- Locks a lathe's four-station tool block to its base; lifted, it carries the block round.
- Datum: axis, and the ring's lower plane when locked.
- A Tr40 x 6 left-hand screw in the middle lifts it 4 mm. It pulls down with about 4,600 N, at a stall 10,000 N.
- Below lie a fixed ring, 72 to 110 mm across, and the block's ring, 110.4 to 161.6 mm. Each has twelve radial 90 degree grooves, the first at 0 degrees, 8 mm wide at the datum; the outer ones stand 0.06 mm higher.
- The outer ring needs at least 2,040 N of hold-down.
- Room above: 138.6 mm across up to 9 mm, 91 mm up to 29 mm.
- Passing through: the block's two 10 mm dowels (radius 30, at 45 and 225 degrees), an 8 mm pawl (radius 62, 45 degrees) and a sliding 10 mm pin (radius 30, 150 degrees).
- Oil and coolant mist; 300 a year.

Two toothed rings at slightly different heights cannot both seat under a stiff nut. So the hub carries the inner teeth, and a flange only 2.5 mm thick carries the outer ones. Bent by the 0.06 mm, it should press with about 3,500 N, an estimate to be tested. Of the screw's 4,600 N, some 1,100 N remain to seat the inner teeth.

The teeth are 3 mm high, less than the grooves' depth, so they bear on their flanks and centre themselves. The hub is 90 mm across and 24 mm high. Between its lead-ins it has 16 mm of full thread, which sees about 11 N/mm² at a stall.

The ring is turned from 42CrMo4, and its teeth are milled, nitrided and ground. The dowels slide in 10.2 mm holes, the pawl passes an 8.5 mm one, and the pin's 10 mm hole is honed.

CAD program (CadQuery, mm):

```python
"""Lock ring. The nut of the lifting screw: down, its hub's teeth seat in the fixed ring and those of its springy flange in the outer one; up, it carries the block round by two dowels. Its lower plane, the datum, lies at z = 60 here"""

from math import cos, radians, sin, sqrt, tan
import cadquery as cq

THREAD_GAP, THREAD_PLAY = 0.25, 0.12  # of trapezoidal threads, at the roots and along the axis
POST_HALF = 83
POST_BASE = 50
LOCK_Z, LOCK_LIFT, LOCK_PITCH, LOCK_TEETH, LOCK_PINS = (60, 84), 4, 6, 12, 30
LOCK_D = 138
LOCK_THREAD = 40
TOOTH_HALF = 4
TOOTH_HIGH = 3
TOOTH_BANDS = [(76, 90), (122, 136)]
LOCK_HUB = 90
LOCK_RIM = LOCK_Z[0] + 2.5
UNLOCKED = 360 * LOCK_LIFT / LOCK_PITCH
CLUTCH_D = 10
PAWL_R = 62
PAWL_ROOM = 8.5


def polar(radius, angle):
    return radius * cos(radians(angle)), radius * sin(radians(angle))


def circle_of(diameter, count, start=0):
    return [polar(diameter / 2, start + 360 * k / count) for k in range(count)]


def rounds(span, diameter, middles):
    return (
        cq.Workplane("XY", origin=(0, 0, span[0]))
        .pushPoints(middles)
        .circle(diameter / 2)
        .extrude(span[1] - span[0])
    )


def nut_thread(d, pitch):
    """One turn of the gap of a Tr thread, left-handed, inside."""
    pitch_r, depth = (d - pitch / 2) / 2, pitch / 4 + THREAD_GAP
    middle, lean = pitch / 4 + THREAD_PLAY / 2, depth * tan(radians(15))
    helix = cq.Wire.makeHelix(pitch, pitch, pitch_r, lefthand=True)
    return (
        cq.Workplane("XZ")
        .polyline([
            (pitch_r + depth, -(middle - lean)),
            (pitch_r + depth, middle - lean),
            (pitch_r - depth, middle + lean),
            (pitch_r - depth, -(middle + lean)),
        ])
        .close()
        .sweep(helix, isFrenet=True)
    )


def face_teeth(high):
    """A radial 90 degree tooth under the plane where the two rings meet, in both bands."""
    tip = TOOTH_HALF - high
    bottom, top = LOCK_Z[0] - high, LOCK_Z[0]
    tooth = (
        cq.Workplane("YZ", origin=(30, 0, 0))
        .polyline([(tip, bottom), (TOOTH_HALF, top), (-TOOTH_HALF, top), (-tip, bottom)])
        .close()
        .extrude(POST_HALF - 30)
    )
    return [
        tooth.intersect(
            cq.Workplane("XY", origin=(0, 0, POST_BASE))
            .circle(band[1] / 2)
            .circle(band[0] / 2)
            .extrude(LOCK_Z[0] - POST_BASE)
        )
        for band in TOOTH_BANDS
    ]


BLOCK_DOWELS, PAWL_AT = circle_of(2 * LOCK_PINS, 2, 45), polar(PAWL_R, 45)
CLUTCH_AT = polar(LOCK_PINS, UNLOCKED - 90)  # the sliding pin; unlocked, a notch in the lifting screw's disc stands under it
DOWEL_SLIDE = 10.2

low, high = LOCK_Z
rim_r, hub_r, bore_r = LOCK_D / 2, LOCK_HUB / 2, (LOCK_THREAD - LOCK_PITCH) / 2
ease, lead, corner = 0.5, 4, 2
bend = corner * (1 - sqrt(0.5))

# flange and hub, with the bore and its lead-ins
part = (
    cq.Workplane("XZ")
    .moveTo(bore_r + lead, low)
    .lineTo(rim_r - ease, low)
    .lineTo(rim_r, low + ease)
    .lineTo(rim_r, LOCK_RIM - ease)
    .lineTo(rim_r - ease, LOCK_RIM)
    .lineTo(hub_r + corner, LOCK_RIM)
    .threePointArc((hub_r + bend, LOCK_RIM + bend), (hub_r, LOCK_RIM + corner))
    .lineTo(hub_r, high - ease)
    .lineTo(hub_r - ease, high)
    .lineTo(bore_r + lead, high)
    .lineTo(bore_r, high - lead)
    .lineTo(bore_r, low + lead)
    .close()
    .revolve(360, (0, 0, 0), (0, 1, 0))
)

for tooth in face_teeth(TOOTH_HIGH):
    for k in range(LOCK_TEETH):
        part = part.union(tooth.rotate((0, 0, 0), (0, 0, 1), 360 * k / LOCK_TEETH))

turn = nut_thread(LOCK_THREAD, LOCK_PITCH)
for k in (0, 2, 4, 1, 3):
    part = part.cut(turn.translate((0, 0, low + (k - 0.5) * LOCK_PITCH)))

part = (
    part.cut(rounds(LOCK_Z, DOWEL_SLIDE, BLOCK_DOWELS))
    .cut(rounds(LOCK_Z, PAWL_ROOM, [PAWL_AT]))
    .cut(rounds(LOCK_Z, CLUTCH_D, [CLUTCH_AT]))
)

result = part
```
